- Job: closes the top and the bottom of a counterweight stack that slides on two rods inside a robot's column, and holds the sliding bushes.
- Stack: 16 steel slabs, 260 x 240 mm, clamped by two M20 tie rods at 45 mm on either side of the centre. Nuts and 37 mm washers bear on this part. The whole stack weighs about 215 kg.
- Guide rods: 25 mm, at 92 mm on either side of the centre, in line with the tie rods. The slabs have 32 mm holes there.
- Bushes: plastic, 35 mm outside and 19 mm long, with a collar 44 mm across and 5 thick. They must not work loose, and nothing of them may stand out.
- For service the lower one may sit on tubes 42 mm across, round the guide rods.
- Room: a cable duct begins 129 mm from the centre on one side.
- 300 a year.

As ballast, this piece should be as heavy as its place allows, so it takes the slabs' full outline, 260 x 240 mm with 15 mm corners. That leaves 9 mm to the duct.

The bush decides the thickness. I put its collar on the inner face, in a seat 45 mm wide and 5.2 deep, where the next slab covers it. That slab's hole is only 32 mm, so the 44 mm collar can't get out, and no screw or ring is needed. Seat and body take 24.2 mm, and a 25 mm plate keeps the bush 0.8 mm under the outer face. When the weight is set down, the 42 mm tubes therefore meet steel round the 35 mm hole.

Mild steel S235 is the cheapest mass and cuts well by laser. Only the bushes' seats need accuracy, and they are bored on the mill, with a chamfer to start the press fit. The tie rods get 22 mm holes.

The model, in FreeCAD:

```python
"""Weight end."""

import FreeCAD as App
import Part
from FreeCAD import Vector

CLEAR = {3: 3.4, 4: 4.5, 5: 5.5, 6: 6.6, 8: 9, 10: 11, 12: 13.5, 20: 22}
LEAD_IN = 1  # chamfer on pilots and seats


def grid(xs, ys):
    return [(x, y) for x in xs for y in ys]


def both(*sizes):
    return [side * size for size in sizes for side in (-1, 1)]


CHAIN_Y = 45
WEIGHT_SIZE = (260, 240)
WEIGHT_SLAB = 25
ROD_Y = 92
SHOE_D = 35
SHOE_SINK = (45, 5.2)


def bores(part, points, d, z0, z1):
    return part.cut([Part.makeCylinder(d / 2, z1 - z0, Vector(x, y, z0)) for x, y in points])


def lead_in(part, d, z, way, at=(0, 0), size=LEAD_IN):
    """Chamfer on the mouth of a bore that opens upward (1) or downward (-1)."""
    cone = Part.makeCone(d / 2 + size, d / 2 - size, 2 * size, Vector(*at, z), Vector(0, 0, -way))
    return part.cut(cone)


RODS, TIE_RODS = grid([0], both(ROD_Y)), grid([0], both(CHAIN_Y))


def weight_slab(rod_hole):
    length, width = WEIGHT_SIZE
    slab = Part.makeBox(length, width, WEIGHT_SLAB, Vector(-length / 2, -width / 2, 0))
    corners = [e for e in slab.Edges if abs(e.CenterOfMass.z - WEIGHT_SLAB / 2) < 1e-6]
    slab = slab.makeFillet(15, corners)
    slab = bores(slab, TIE_RODS, CLEAR[20], 0, WEIGHT_SLAB)
    return bores(slab, RODS, rod_hole, 0, WEIGHT_SLAB)


slab = weight_slab(SHOE_D)
slab = bores(slab, RODS, SHOE_SINK[0], 0, SHOE_SINK[1])
for rod in RODS:
    slab = lead_in(slab, SHOE_D, SHOE_SINK[1], -1, rod)

result = slab
Part.show(result)
```
